- Two 6001 ball bearings, 12 × 28 × 8, sit side by side on a 12 mm shaft that carries two belt pulleys. Something must hold their inner rings apart.
- The outer rings rest against two circlips in the housing. The rings' facing sides are 4 mm apart.
- The circlips' lugs reach inward to Ø19.8 and stand still, while the shaft turns at up to 1,000 rpm.
- The inner rings are Ø17.1 outside.
- The second bearing is pressed on against this piece, with up to about 2 kN.
- 500 a year.

The length must match the gap between the outer rings, so it is 4 mm. Shorter, it would let the inner rings close in and load the balls sideways; longer, it would leave play. The two faces therefore have to be parallel, and turning from bar gives that cheaply.

Outside it is Ø16. That keeps it on the inner rings and 1.9 mm inside the standing circlip lugs. The bore is 12.1, so it slides over the shaft's press seat by hand.

With 0.3 mm chamfers the faces still bear on about 60 mm². The 2 kN of pressing gives 34 MPa, far below what C45 takes. The piece is blackened, enough in a closed, dry housing.

The model, in build123d:

```python
"""Idler spacer."""

import math
from build123d import *

CARRIER_H = 20
BEARING_BORE = 12  # 6001
BEARING_W = 8
IDLER_SHOULDER_D = 16


def half_section(points):
    """A sketch to revolve about z, from (radius, height) corners."""
    return Face(Wire.make_polygon([(r, 0, z) for r, z in points]))


def turned(points):
    return Solid.revolve(half_section(points), 360, Axis.Z)


def broken(corners):
    """A turned profile; a third number chamfers that corner."""
    points = []
    for before, (r, z, *size), after in zip(corners[-1:] + corners, corners, corners[1:] + corners[:1]):
        for other in (before, after) if size else ():
            share = size[0] / math.dist((r, z), other[:2])
            points.append((r + (other[0] - r) * share, z + (other[1] - z) * share))
        points += [] if size else [(r, z)]
    return points


def sleeve(bore, d, z0, z1, edge=0.3):
    return broken([(bore / 2, z0, edge), (d / 2, z0, edge), (d / 2, z1, edge), (bore / 2, z1, edge)])


def drill(*groups):
    """Cuts the holes in the part that is being built."""
    for h in groups:
        r, depth = h.d / 2, h.depth + 0.01 * h.through
        mouth = [(r, 0.01)] if not h.sink else [(h.sink[0] / 2, 0.01), (h.sink[0] / 2, 0),
                                                (r, r - h.sink[0] / 2)] if len(h.sink) == 1 else [
            (h.sink[0] / 2, 0.01), (h.sink[0] / 2, -h.sink[1]), (r, -h.sink[1])]
        floor = [(0, -depth)] if h.through else [(h.drill / 2, -depth)] * (h.drill < h.d) + [(h.drill / 2, -h.drill_depth),
                (0, -h.drill_depth - 0.3 * h.drill)]
        tool = turned([(0, 0.01), *mouth, (r, -depth), *floor])
        add([tool.moved(place) for place in h.places], mode=Mode.SUBTRACT)


def lathe_piece(profile, *holes):
    with BuildPart() as piece:
        revolve(half_section(profile))
        drill(*holes)
    return piece.part


IDLER_SPACER = sleeve(BEARING_BORE + 0.1, IDLER_SHOULDER_D, 0, CARRIER_H - 2 * BEARING_W)  # between the inner rings

result = lathe_piece(IDLER_SPACER)
```
